We need the rear wall of the sweeping tunnel on a driverless yard sweeper. A roller brush throws grit and cans over it into the bin behind.

Measure across from the machine's centre and up from the floor. The wall stands between two steel frame plates whose inner faces are at ±257 mm, and under a hood sheet whose underside is at 325.5 mm; it is joined to both plates for good. The bristles come within 10 mm of its rear face. The bin's side walls end 3 mm behind it, between ±234.5 and ±236 mm. A rubber lip on the bin, ±231 mm wide with its underside at 214 mm, reaches 7 mm past the rear face and must pass over the wall. The bin's steel rim, ±229 mm wide with its top at 321 mm, reaches 22 mm past the rear face and must pass too.

A rubber skirt hangs on the rear face from four M5 screws at ±70 and ±210 mm, 55 mm up. Keep 30 mm off the ground. It works wet, among flying stones. Sixty a year.

The wall has to stop dirt everywhere except at the bin's mouth, so one flat sheet with a cut-out is enough. It is laser cut from 1.5 mm S235, which welds straight to the frame plates and is powder coated with them.

The sheet fills the full 514 mm between the plates, from 40 mm above the floor to the hood. The opening is 464 mm wide and starts at 211 mm, which leaves 3 mm under the bin's rubber lip. It is open at the top, because the hood closes it there and the bin's rim passes 4.5 mm under the hood.

That leaves an ear 25 mm wide on each side. The ears cover the front edges of the bin's side walls, so dirt can't fly past the bin through the gap beside it.

Four 6.4 mm holes take M5 clinch nuts for the skirt. A 1.5 mm sheet is too thin to tap, and with nuts pressed in, a worn skirt comes off from one side.

The model, in CadQuery:

```python
"""Tunnel wall. The roller throws over it into the bin; its ears close the gaps beside the bin's nose.
It is drawn lying flat: x runs across from the machine's centre, y is the height above the floor, and the rear face is at z = 1.5."""

import cadquery as cq

DECK_Z = 360
DECK_T = 3
TUBE = 30
BAY = 257
UNDER = DECK_Z - DECK_T
TUBE_Z = UNDER - TUBE
TUNNEL_T = 1.5
TUNNEL_LOW = 40
WALL_TOP = 211
MOUTH = 232  # half the opening toward the bin
SKIRT_SCREW_Z = 55
LONG_SCREWS = (-210, -70, 70, 210)
CLINCH_HOLE = {5: 6.4, 6: 8.7}

wall = cq.Workplane("XY", origin=(0, TUNNEL_LOW, 0)).box(
    2 * BAY, TUBE_Z - TUNNEL_T - TUNNEL_LOW, TUNNEL_T, centered=(True, False, False)
)

mouth = (
    cq.Workplane("XY", origin=(0, WALL_TOP, 0))
    .box(2 * MOUTH, DECK_Z - WALL_TOP, TUNNEL_T, centered=(True, False, False))
    .edges("|Z")
    .fillet(2)
)

holes = (
    cq.Workplane("XY")
    .pushPoints([(x, SKIRT_SCREW_Z) for x in LONG_SCREWS])
    .circle(CLINCH_HOLE[5] / 2)
    .extrude(TUNNEL_T)
)

result = wall.cut(mouth).cut(holes)
```
